This plate carries the cavity parts of an optical disc mould's moving half and houses the stamper's lock. Sizes are in mm from the axis; z 0 is the die plate behind.
- Outer ring and cavity back plate seat at z 29.
- Screws: ring M8 (±94.5, ±38), mirror M6 (±47.4, ±47.4), die plate M10 (±70, ±62).
- Dowels, 8 across: die plate (-100, 70) and (100, -70), ring (-55, 80) and (55, -80).
- Guide bushes, 32 across, press in at (100, 70) and (-103, -70); circlips, 40.7 across, hold them at z 3.3 to 4.8.
- Centre: sleeve flange 53.8 × 3 at z 0; gear 41.6 across; gear bush 44 across, z 17.5 to 22.5.
- Keyed holder, 30.85 across; its 34.3 shoulder puts 22 kN on z 29.
- Lock rod, 15 across, along x at y 26.16, z 12, from +x.
- The rod's pawl sits on the +x end: M5 pivot at y 9.16, z 21; 3 mm stop pin at y -7.78, z 13.44.
- Water to (±8, -28) from the ends; air to (11, 42) and vacuum to (40, 40) from the top.
- Platen bolt heads start at x ±131.
- 120 °C; 40 a year.

One plate has to hold the lock, the guides and three kinds of supply, so most of its design is keeping bores apart. It is milled from pre-hardened stainless 420. That stands up to the water, and no heat treatment follows that could distort the bores.

The gear room is 44 mm across and stops 6.5 mm short of the front. This ledge takes the holder's thrust. Round the shoulder, less the keyway, that is 22,000 / ((π × 34.3 - 3.1) × 6.5) = 32 N/mm² in shear.

The rod's 15.5 mm bore breaks into the side of the gear room, so gear and pinion can mesh without a separate window. Its mouth is threaded M20 × 1.5.

Water runs in straight 6 mm drillings from an R3/8 port in each end, up to risers in the front face. The port's thread is 16.7 mm across and leaves 5.7 mm of steel behind it. Air and vacuum come down from the top in 3 mm drillings.

The plate is 260 mm long, which keeps its ends 1 mm clear of the platen bolt heads.

The part in build123d (millimetres):

```python
"""Intermediate plate."""

from collections import namedtuple
from math import cos, radians, sin, tan
from build123d import *

FRONT, REAR, TOP, BOTTOM, FAR, NEAR = (0, 0, 1), (0, 0, -1), (0, 1, 0), (0, -1, 0), (1, 0, 0), (-1, 0, 0)
THREADS = {"M4": (4, 0.7, 3.3), "M5": (5, 0.8, 4.2), "M6": (6, 1, 5), "M8": (8, 1.25, 6.8), "M8x1": (8, 1, 7),
           "M10": (10, 1.5, 8.5), "M12": (12, 1.75, 10.2), "M16": (16, 2, 14), "M20x1.5": (20, 1.5, 18.5),
           "M30x1.5": (30, 1.5, 28.5), "R1/8": (9.73, 0.907, 8.8), "R1/4": (13.16, 1.337, 11.8), "R3/8": (16.66, 1.337, 15)}
Holes = namedtuple("Holes", "name side places d depth thread tapped cbore csink flat reamed",
                   defaults=(None, 0, None, 0, False, False))
Slots = namedtuple("Slots", "name side runs width depth radius")
Turned = namedtuple("Turned", "outside inside grooves sharp", defaults=((), (), ()))


def polar(radius, angle):
    return radius * cos(radians(angle)), radius * sin(radians(angle))


def corners(u, v):
    return [(u, v), (-u, v), (-u, -v), (u, -v)]


def level(points, z):
    return [(u, v, z) for u, v in points]


def tapped(name, side, places, thread, length, **more):
    _, pitch, core = THREADS[thread]
    return Holes(name, side, places, core, round(length + 2.5 * pitch), thread, length, **more)


def eye(name, side, places, thread, length):
    """A thread for an eyebolt, countersunk at its mouth."""
    return tapped(name, side, places, thread, length, csink=THREADS[thread][0] + 1.5)


def port(name, side, places, thread):
    return tapped(name, side, places, thread, 11, flat=True)


def pry_slots(side, z, depth, along, up=()):
    runs = [level([(u, s * (HALF + 5)), (u, s * (HALF - 14))], z) for s in (1, -1) for u in along]
    runs += [level([(s * (END + 5), v), (s * (END - 14), v)], z) for s in (1, -1) for v in up]
    return Slots("pry slots", side, runs, 20, depth, 5)


END = 148
INTER_END = 130
HALF = 95
CORNER = 1
PLATE_EDGE = 0.6
DIE_T = 81
INTER_T = 29
INTER_W = DIE_T
RING_W = INTER_W + INTER_T
EDGE = 0.4
FLANGE_D = 54
MODULE = 1
TEETH = 28
PINION_TEETH = 9
HELIX = 45
GEAR_D, PINION_D = (teeth * MODULE / cos(radians(HELIX)) for teeth in (TEETH, PINION_TEETH))
ROD_U = -20.5
ROD_V = (GEAR_D + PINION_D) / 2
ROD_W = 93
PAWL_V = ROD_V - 17
PAWL_W = ROD_W + 9
PAWL_LIFT = 10
PAWL_STOP = Vector(-4.5, 18).rotate(Axis.Z, PAWL_LIFT)
KEY = 3
KEY_V = -13.9
RISER_U = 8
WATER_V = -28
MOVING_WATER_W = 95
RELEASE_PORT = (11, HALF, 98)
VACUUM_PORT = (40, HALF, 96)
WATER_AT, VACUUM_AT = [(-RISER_U, WATER_V), (RISER_U, WATER_V)], (VACUUM_PORT[0], 40)
RELEASE_AT = (RELEASE_PORT[0], 42)
GUIDE_U, GUIDE_V, GUIDE_OFFSET = 100, 70, 3  # one pillar is offset, so the halves shut only one way round
GUIDES, PLATE_DOWELS = [(GUIDE_U, GUIDE_V), (-GUIDE_U - GUIDE_OFFSET, -GUIDE_V)], corners(GUIDE_U, GUIDE_V)[1::2]
RING_SCREWS = corners(94.5, 38)
PLATE_SCREWS = corners(70, 62)
RING_DOWELS = corners(55, 80)[1::2]
MIRROR_SCREWS = [polar(67, a) for a in range(45, 360, 90)]
DOWEL_HOLE = (8, 10.8)
INTER_CBORE = (11, 7)


def local(w, *points):
    """Points measured from the die plate's rear face, 81 behind this plate, as seen from a piece that starts at w."""
    return [(u, v, z - w) for u, v, z in points]


INTER_BORE, BUSH_D = [(FLANGE_D, 3.1), (44, 22.5), (31.6, INTER_T)], 32
CIRCLIP_ROOM = (43, 5)
ROD_BUSH_L = 16
OUTER_BUSH_U, INNER_BUSH_U = INTER_END - ROD_BUSH_L, ROD_U - 0.7
ROD_MOUTH, ROD_BORE = (local(INTER_W, (u, ROD_V, ROD_W)) for u in (INTER_END, OUTER_BUSH_U))
INTER_SLOTS = [
    pry_slots(REAR, 0, 1.5, (-90, -25, 25, 90)),
    Slots("release air groove", FRONT, [level([(11.5, 44), (3, 11.5)], INTER_T)], 4, 2, 1.9),
    Slots("keyway", FRONT, [level([(0, KEY_V - KEY - 1.5), (0, KEY_V + 1)], INTER_T)], KEY + 0.1, 7, 1.3)]
INTER_HOLES = [
    Holes("mirror screws", REAR, level(MIRROR_SCREWS, 0), 6.6, INTER_T, cbore=INTER_CBORE),
    tapped("plate screws", REAR, level(PLATE_SCREWS, 0), "M10", 16),
    Holes("plate dowels", REAR, level(PLATE_DOWELS, 0), *DOWEL_HOLE, reamed=True),
    Holes("ring dowels", FRONT, level(RING_DOWELS, INTER_T), *DOWEL_HOLE, reamed=True),
    tapped("ring screws", FRONT, level(RING_SCREWS, INTER_T), "M8", 14),
    Holes("water risers", FRONT, level(WATER_AT, INTER_T), 5.5, RING_W - MOVING_WATER_W + 2),
    Holes("release air riser", FRONT, level([RELEASE_AT], INTER_T), 3.5, 14),
    Holes("vacuum riser", FRONT, level([VACUUM_AT], INTER_T), 3.5, 16),
    port("release air port", TOP, local(INTER_W, RELEASE_PORT), "R1/4"),
    port("vacuum port", TOP, local(INTER_W, VACUUM_PORT), "R1/8"),
    Holes("release air feed", TOP, local(INTER_W, RELEASE_PORT), 3, HALF - RELEASE_AT[1]),
    Holes("vacuum feed", TOP, local(INTER_W, VACUUM_PORT), 3, HALF - VACUUM_AT[1]),
    eye("handling thread", NEAR, [(-INTER_END, 0, INTER_T / 2)], "M16", 20),
    Holes("lock rod bore", FAR, ROD_BORE, 14, OUTER_BUSH_U - INNER_BUSH_U, cbore=(15.5, OUTER_BUSH_U + 13), flat=True,
          reamed=True),
    tapped("outer bush seat", FAR, ROD_MOUTH, "M20x1.5", 12.7, flat=True),
    tapped("pawl pivot", FAR, local(INTER_W, (INTER_END, PAWL_V, PAWL_W)), "M5", 11),
    Holes("pawl stop", FAR, local(INTER_W, (INTER_END, PAWL_V - PAWL_STOP.Y, PAWL_W + PAWL_STOP.X)), 3, 10),
    *[hole for side in (NEAR, FAR) for mouth in [local(INTER_W, (side[0] * INTER_END, WATER_V, MOVING_WATER_W))]
      for hole in (port("water port", side, mouth, "R3/8"), Holes("waterway", side, mouth, 6, INTER_END - RISER_U + 1))]]
UP = (Align.CENTER, Align.CENTER, Align.MIN)
DOWN = (Align.CENTER, Align.CENTER, Align.MAX)


def contour(steps):
    """Radius and z along a row of steps."""
    points, z = [], 0
    for d, end, *cone in steps:
        points += [(d / 2, z), ((cone[0] if cone else d) / 2, end)]
        z = end
    return list(dict.fromkeys(points))


def half_section(piece):
    """A turned piece as (radius, z, is a root). Square edges are chamfered, unless they stay sharp; roots are only marked."""
    points = contour(piece.outside) + contour(piece.inside or [(0, piece.outside[-1][1])])[::-1]
    section = []
    for before, point, after in zip(points[-1:] + points, points, points[1:] + points[:1]):
        back, ahead = Vector(before) - point, Vector(after) - point
        eased = point[0] > 3 and point[1] not in piece.sharp and min(back.length, ahead.length) > 0.9
        turn = ahead.normalized().cross(back.normalized()).Z * eased
        if turn > 0.999:
            section += [(p.X, p.Y, False) for p in (way.normalized() * EDGE + point for way in (back, ahead))]
        else:
            section.append((*point, turn < -0.999))
    return section


def facing(point, side):
    """A place whose z points to that side and whose y points up, where it can."""
    across = FAR if side in (TOP, BOTTOM) else Vector(TOP).cross(Vector(side))
    return Plane(point, across, side).location


def drill(rows):
    """Cuts holes into the piece that is being built."""
    for hole in rows:
        with Locations(*[facing(point, hole.side) for point in hole.places]):
            Cylinder(hole.d / 2, hole.depth, align=DOWN, mode=Mode.SUBTRACT)
            if not hole.flat:
                with Locations((0, 0, -hole.depth)):
                    Cone(0, hole.d / 2, hole.d / 2 * tan(radians(20)), align=DOWN, mode=Mode.SUBTRACT)
            if hole.thread:
                Cylinder(THREADS[hole.thread][0] / 2, hole.tapped, align=DOWN, mode=Mode.SUBTRACT)
            if hole.cbore:
                Cylinder(hole.cbore[0] / 2, hole.cbore[1], align=DOWN, mode=Mode.SUBTRACT)
            if hole.csink:
                Cone(0, hole.csink / 2, hole.csink / 2, align=DOWN, mode=Mode.SUBTRACT)


def slot(rows):
    """Cuts slots and pockets into the piece that is being built."""
    for row in rows:
        for start, end in row.runs:
            run = Vector(end) - start
            with BuildSketch(Plane(run / 2 + start, run, row.side)) as pocket:
                RectangleRounded(run.length, row.width, row.radius)
            extrude(pocket.sketch, -row.depth, mode=Mode.SUBTRACT)


def plate_outline(end):
    with BuildSketch() as outline:
        Rectangle(2 * end, 2 * HALF)
        chamfer(outline.vertices(), CORNER)
    return outline.sketch


def plate(end, thickness, bore, slots, holes):
    wall = [(r, z) for r, z, _ in half_section(Turned([(2 * end, thickness)], bore)) if r < HALF]
    with BuildPart() as part:
        extrude(plate_outline(end), thickness)
        chamfer(part.edges().filter_by(Plane.XY), PLATE_EDGE)
        with BuildSketch(Plane.XZ):
            Polygon((0, thickness), *wall, (0, 0), align=None)
        revolve(axis=Axis.Z, mode=Mode.SUBTRACT)
        slot(slots)
        drill(holes)
    return part.part


with BuildPart() as part:
    add(plate(INTER_END, INTER_T, INTER_BORE, INTER_SLOTS, INTER_HOLES))
    with Locations(*level(GUIDES, INTER_T)):
        CounterSinkHole(BUSH_D / 2, BUSH_D / 2 + EDGE, counter_sink_angle=90)
    with Locations(*GUIDES):
        Cylinder(CIRCLIP_ROOM[0] / 2, CIRCLIP_ROOM[1], align=UP, mode=Mode.SUBTRACT)

result = part.part
```
